- The roof of a motor housing on a hand controller. It carries a ventilated trim grille and must come off for service.
- Datum: the arm's pivot axis (x forward, y across); heights z from the arm wheel's mid-plane.
- Lower housing: round-ended and tapering, x = −158 to 25 and 53 mm wide at z = 12, heading for x = −134 to 12 and 45 mm wide at z = 108. Its rim is at z = 83 behind x = −80, falls to 47 at x = −33 and is 44 at the pivot.
- Fixing lugs: tops at z = 38.5, x = −49, y = ±14.5, for M3 screws.
- Inside: encoder top at z = 100, x = −71; a spring pin 7.5 mm across swings at 10 mm radius round the pivot, up to z = 53.
- Grille: 141 × 36 mm, round-ended, 3 mm thick, from x = −128 to 13, with four hooks at x = −107 and −12.
- Yearly need: 180.

Only the rear of the housing is tall inside, so the roof is flat at z = 107.5 over the motor. From x = −60 it slopes down at 33.5° to the nose. The bend has a 14 mm radius and the outer edge is rounded at 3.5 mm.

It is powder-printed in nylon and painted, with 2 mm side walls that continue the taper of the lower housing.

The grille lies in a recess 3 mm deep, with 0.2 mm of room, on a ledge 2.5 mm wide. Inside the ledge the roof is open, so warm air from the motor can leave through the grille. Four blocks on the side walls give its hooks an edge.

Two 9 mm legs run down to the lugs. The screw heads sit deep inside them on 3 mm of plastic, and the grille hides the holes. A 29.5 mm bore round the pivot, up to z = 54, clears the swinging pin.

The model, in FreeCAD:

```python
"""Pod crown."""

import math
import FreeCAD as App
import Part
from FreeCAD import Vector

CLEARANCE = {2: 2.4, 2.5: 2.9, 3: 3.4, 4: 4.5, 5: 5.5, 6: 6.6, 8: 9}  # ISO 273 medium
COUNTERBORE = {2: 4.4, 3: 6.2, 4: 7.6, 5: 9.5, 6: 11}
WALL = 2
SNAP_ARM = 6.5
SNAP_W = 5
POST_HIGH = 25
LEVER_R = 10
SPRING_Z = 50.5
SPRING_NECK = 7.5
HOOK_GROOVE = 3
POD_LOW, POD_TOP, POD_NOSE, POD_NOSE_TOP, POD_TAIL, POD_TAIL_TOP, POD_W, POD_W_TOP, POD_EDGE = 12, 108, 25, 12, -158, -134, 53, 45, 3.5
POD_KINK, POD_SLOPE = -60, 33.5
POD_SEAM = [(-170, 83), (-80, 83, 8), (-33, 47, 8), (0, 44), (40, 44)]
POD_SCREWS = [(-49, -14.5), (-49, 14.5)]
POD_LUG = 13.5
CROWN_FOOT = 3
GRILLE_SNAPS = (-107, -12)
GRILLE_FROM = -128
GRILLE_TO = 13
GRILLE_W = 36
GRILLE_T = 3


def outline(corners):
    """A face through corners (x, z), rounded where a corner is (x, z, radius)."""
    points = [Vector(c[0], -POD_W, c[1]) for c in corners]
    bends = []
    for i, (x, z, *radius) in enumerate(corners):
        p = points[i]
        if not radius:
            bends.append((p, None, p))
            continue
        r = radius[0]
        a = (points[i - 1] - p).normalize()
        b = (points[(i + 1) % len(points)] - p).normalize()
        half = a.getAngle(b) / 2
        middle = p + (a + b).normalize() * (r / math.sin(half) - r)
        bends.append((p + a * (r / math.tan(half)), middle, p + b * (r / math.tan(half))))
    edges = []
    for i, (start, middle, end) in enumerate(bends):
        edges.append(Part.LineSegment(bends[i - 1][2], start).toShape())
        if middle:
            edges.append(Part.Arc(start, middle, end).toShape())
    return Part.Face(Part.Wire(edges))


def slot(start, end, width, z):
    """A round-ended wire from x = start to x = end."""
    r = width / 2
    a, b = Vector(start + r, -r, z), Vector(end - r, -r, z)
    c, d = Vector(end - r, r, z), Vector(start + r, r, z)
    return Part.Wire([
        Part.LineSegment(a, b).toShape(),
        Part.Arc(b, Vector(end, 0, z), c).toShape(),
        Part.LineSegment(c, d).toShape(),
        Part.Arc(d, Vector(start, 0, z), a).toShape(),
    ])


def pod_taper(inset):
    """The pod's drafted sides, before its face is cut."""
    sections = []
    for z, tail, nose, width in ((POD_LOW, POD_TAIL, POD_NOSE, POD_W), (POD_TOP, POD_TAIL_TOP, POD_NOSE_TOP, POD_W_TOP)):
        sections.append(slot(tail + inset, nose - inset, width - 2 * inset, z))
    return Part.makeLoft(sections, True, True)


def under(line, drop=0.0):
    """All that lies under a line of the pod's side view."""
    face = outline([(line[0][0], -20), *((x, z - drop, *r) for x, z, *r in line), (line[-1][0], -20)])
    return face.extrude(Vector(0, 2 * POD_W, 0))


def pod_face(x):
    return POD_TOP - 0.5 - max(x - POD_KINK, 0) * math.tan(math.radians(POD_SLOPE))


POD_FACE = [(-170, pod_face(-170)), (POD_KINK, pod_face(POD_KINK), 14), (40, pod_face(40))]


def grille_outline(more=0.0):
    """The grille's plan, grown by more, as a tall prism."""
    plan = slot(GRILLE_FROM - more, GRILLE_TO + more, GRILLE_W + 2 * more, 0)
    return Part.Face(plan).extrude(Vector(0, 0, 2 * POD_TOP))


GRILLE_LEDGE = 2.5

room = pod_taper(WALL).common(under(POD_FACE, GRILLE_T + 2.5))

recess = grille_outline(0.2).cut(under(POD_FACE, GRILLE_T))

# carry the screws down to the shell's lugs
legs = [Part.makeCylinder(9 / 2, POD_TOP, Vector(x, y, POST_HIGH + POD_LUG)) for x, y in POD_SCREWS]
legs = legs[0].fuse(legs[1]).common(under(POD_FACE, GRILLE_T + 0.5))

# for the grille's barbs
catches = []
inner = GRILLE_W / 2 - GRILLE_LEDGE
for x in GRILLE_SNAPS:
    z = round(pod_face(x + SNAP_W / 2) - GRILLE_T - SNAP_ARM)
    for y in (-inner - POD_W, inner):
        catches.append(Part.makeBox(SNAP_W + 1, POD_W, 3 * SNAP_ARM, Vector(x - (SNAP_W + 1) / 2, y, z)))
catches = catches[0].multiFuse(catches[1:])
catches = catches.common(pod_taper(1)).common(under(POD_FACE, GRILLE_T + 1.5))

crown = pod_taper(0).common(under(POD_FACE))
# the rim of the pod's face, without the lines across it at the kink
rim = [
    e for e in crown.Edges
    if all(abs(p.z - pod_face(p.x)) < 1 for p in e.discretize(3))
    and abs(e.CenterOfMass.y) + abs(e.CenterOfMass.x - POD_KINK) > 15
]
crown = crown.makeFillet(POD_EDGE, rim)
crown = crown.cut(room)
crown = crown.cut(under(POD_SEAM, -0.2))
crown = crown.cut(grille_outline(-GRILLE_LEDGE))
# room for the lever pin's swing
crown = crown.cut(Part.makeCylinder((2 * LEVER_R + SPRING_NECK + 2) / 2, SPRING_Z + HOOK_GROOVE / 2 + 2))
crown = crown.fuse(catches).removeSplitter()
crown = crown.fuse(legs).removeSplitter()
crown = crown.cut(recess)
for x, y in POD_SCREWS:
    seat = POST_HIGH + POD_LUG + CROWN_FOOT
    crown = crown.cut(Part.makeCylinder(COUNTERBORE[3] / 2, POD_TOP - seat, Vector(x, y, seat)))
    crown = crown.cut(Part.makeCylinder(CLEARANCE[3] / 2, POD_TOP, Vector(x, y, 0)))

result = crown.removeSplitter()
Part.show(result)
```
